- Sits on each end of a 12-tooth stator core, keeps the coils off the steel and holds their terminal pins.
- Datum: core end face and axis, with one tooth on 0°.
- Core: bore 30 mm, teeth 4.2 mm wide from radius 16 to 23.2, slots between them with 2 mm mouths. It has 1.7 mm locating holes, 2 mm deep, at radius 24, at 0°, 150° and 210°.
- Each slot has a 0.2 mm paper liner, and a 0.25 mm strip that closes its mouth. Both run on through this piece, 2 mm past the core, and keep the wire off the steel inside the slots.
- Coils lie between radius 16.5 and 22.9 and must not slip off their tooth.
- At one end of the core only: twelve pins, 1 mm thick, on radius 24, one at each tooth. A 0.3 mm wire is wrapped on each.
- At that same end a circuit board rests 6 mm above the core, with a 1.7 mm clocking hole at (24.4, 2.9).
- Free room at the other end: 52.4 mm across and 7.9 mm high, but only 6.5 mm over screw heads 4.7 mm across at radius 22.4, at 105°, 225° and 345°. Two 0.8 mm leads, side by side and 2.6 mm wide together, cross it at 285°, beyond radius 22 and down to 5.6 mm above the core.
- 200 V class winding, hot in service.
- The same piece must serve both ends: 40,000 a year.

Heat, voltage and fine walls suit glass-filled, flame-retardant PBT, injection moulded with all features in the line of draw.

A 2 mm plate follows the core's teeth and slots and lifts the wire off the steel. On it stand two rows of walls, 4 mm high; the outer row carries the board at 6 mm. The leads at 285° pass between two of the outer walls, which stand 3.7 mm apart. Over each tooth the walls reach in to the coil at 16.5 and 22.9 mm and hold its shape.

The outer walls have holes of 1.1 mm, 3.5 mm deep, for the pins. The extra reach over the tooth leaves about 0.5 mm of plastic on the coil's side of each hole. A notch 2.6 mm wide and 1 mm deep gives the wrapped wire room under the board, and leaves 2.5 mm of the hole round the pin. Over that length the hole must hold the pin while the wire is wrapped. A plain 1.1 mm hole would leave the 1 mm pin 0.1 mm of play, and a round press fit could split the thin plastic. So each hole has three flats, 0.47 mm from its axis, and the pin, 0.5 mm in radius, presses 0.03 mm into each. None of them faces the coil. The pins are pressed in before winding. Hot plastic slackens its grip in time, so the winding's varnish then bonds them too.

Three tapered pegs fit the core's holes. Their uneven spacing allows one position only, and it is symmetrical about 0°, so the turned-over piece fits the other end. A fourth peg on top clocks the board. The outside is 51.2 mm.

The model, in CadQuery:

```python
"""Insulator."""

from math import cos, radians, sin, tan
import cadquery as cq

DRAFT = 0.6
MOULD_DRAFT = 1
SLOTS = 12
STATOR_BORE = 30
TOOTH_W, SHOE_X, YOKE_X, SLOT_MOUTH, SLOT_R = 4.2, 16, 23.2, 2, 0.3
LINER_T = 0.2
WEDGE_T = 0.25
WINDING_PLAY = 0.05
INSULATOR_D, INSULATOR_BORE, INSULATOR_T, GUARD_H, GUARD_W = 51.2, 30.4, 2, 4, (5.6, 8.6)
PEG_D = 1.5
PEG_L = 1.5
PEG_AT = 24
PEG_ANGLES = (0, 150, 210)
BOARD_PEG_AT, BOARD_PEG_L = (24.4, 2.9), 1.2  # on the first tooth; it clocks the board
PIN_SEAT = 1.1
PIN_FLAT = 0.47  # from the seat's axis to each of its three flats, which grip the 1 mm pin
PIN_DEPTH = 3.5
PIN_AT = 24
WRAP_NOTCH = (2.6, 1)  # room on each pin for the coil's end
COIL_ENDS = (SHOE_X + LINER_T + WEDGE_T + WINDING_PLAY, YOKE_X - LINER_T - 2 * WINDING_PLAY)


def polar(radius, angle):
    return radius * cos(radians(angle)), radius * sin(radians(angle))


def around(body, radius=0, start=0):
    """One copy of the body for each slot or tooth."""
    return cq.Workplane().polarArray(radius, start, 360, SLOTS).eachpoint(lambda loc: body.val().moved(loc))


def wall(start, end, width):
    """A straight wall across a tooth; it narrows upward."""
    return cq.Workplane().center((start + end) / 2, 0).rect(end - start, width).extrude(GUARD_H, taper=DRAFT)


def beside_tooth(x, y):
    """A point along and across a tooth, as seen from the slot next to it."""
    turn = radians(180 / SLOTS)
    return x * cos(turn) + y * sin(turn), y * cos(turn) - x * sin(turn)


def slot_cutter():
    """The slot that lies on +x, with its mouth open to the bore."""
    turn, mouth = radians(180 / SLOTS), SLOT_MOUTH / 2
    flank = TOOTH_W / 2
    half = [
        (STATOR_BORE / 2 - 1, -mouth),
        ((SHOE_X - mouth * sin(turn)) / cos(turn), -mouth),
        beside_tooth(SHOE_X, flank),
        beside_tooth(YOKE_X, flank),
    ]
    return (
        cq.Workplane()
        .polyline([*half, (YOKE_X / cos(turn), 0), *[(x, -y) for x, y in reversed(half)]])
        .close()
        .extrude(INSULATOR_T)
        .edges("|Z")
        .filter(lambda e: abs(e.Center().y) > mouth + 0.01)
        .fillet(SLOT_R)
    )


# the walls that keep one coil on its tooth
lean = GUARD_H * tan(radians(DRAFT))
guard_ring = (
    cq.Workplane("YZ")
    .polyline([
        (INSULATOR_BORE / 2, 0),
        (INSULATOR_D / 2, 0),
        (INSULATOR_D / 2 - lean, GUARD_H),
        (INSULATOR_BORE / 2 + lean, GUARD_H),
    ])
    .close()
    .revolve(360, (0, 0), (0, 1))
)
guard = (
    wall(SHOE_X - 3.02, SHOE_X - 0.02, GUARD_W[0])
    .union(wall(YOKE_X + 0.02, YOKE_X + 4.02, GUARD_W[1]))
    # over the tooth itself both walls reach to the coil
    .union(wall(COIL_ENDS[0] - 2.02, COIL_ENDS[0] - 0.02, TOOTH_W - 0.1))
    .union(wall(COIL_ENDS[1] + 0.02, COIL_ENDS[1] + 2.02, TOOTH_W - 0.1))
    .intersect(guard_ring)
    .translate((0, 0, INSULATOR_T))
)

notch = (
    cq.Workplane()
    .center(PIN_AT, 0)
    .rect(4, WRAP_NOTCH[0])
    .extrude(WRAP_NOTCH[1], taper=5 * MOULD_DRAFT)
    .rotate((0, 0, 0), (1, 0, 0), 180)
    .translate((0, 0, INSULATOR_T + GUARD_H))
)

# no flat presses on the thin plastic toward the coil
pin_flats = cq.Workplane().polygon(3, 4 * PIN_FLAT).extrude(-PIN_DEPTH).rotate((0, 0, 0), (0, 0, 1), 180)
pin_seat = (
    cq.Workplane()
    .circle(PIN_SEAT / 2)
    .extrude(-PIN_DEPTH)
    .intersect(pin_flats)
    .translate((0, 0, INSULATOR_T + GUARD_H))
)

peg = cq.Solid.makeCone(PEG_D / 2, PEG_D / 2 - 0.1, PEG_L, cq.Vector(0, 0, 0), cq.Vector(0, 0, -1))
pegs = cq.Workplane().pushPoints([polar(PEG_AT, angle) for angle in PEG_ANGLES]).eachpoint(lambda loc: peg.moved(loc))
board_peg = cq.Solid.makeCone(
    PEG_D / 2, PEG_D / 2 - 0.1, BOARD_PEG_L, cq.Vector(*BOARD_PEG_AT, INSULATOR_T + GUARD_H), cq.Vector(0, 0, 1)
)

insulator = (
    cq.Workplane()
    .circle(INSULATOR_D / 2)
    .circle(INSULATOR_BORE / 2)
    .extrude(INSULATOR_T)
    .cut(around(slot_cutter(), start=180 / SLOTS))
    .union(around(guard))
    .union(pegs)
    .union(cq.Workplane(obj=board_peg))
    .cut(around(pin_seat, PIN_AT))
    .cut(around(notch))
)

result = insulator
```
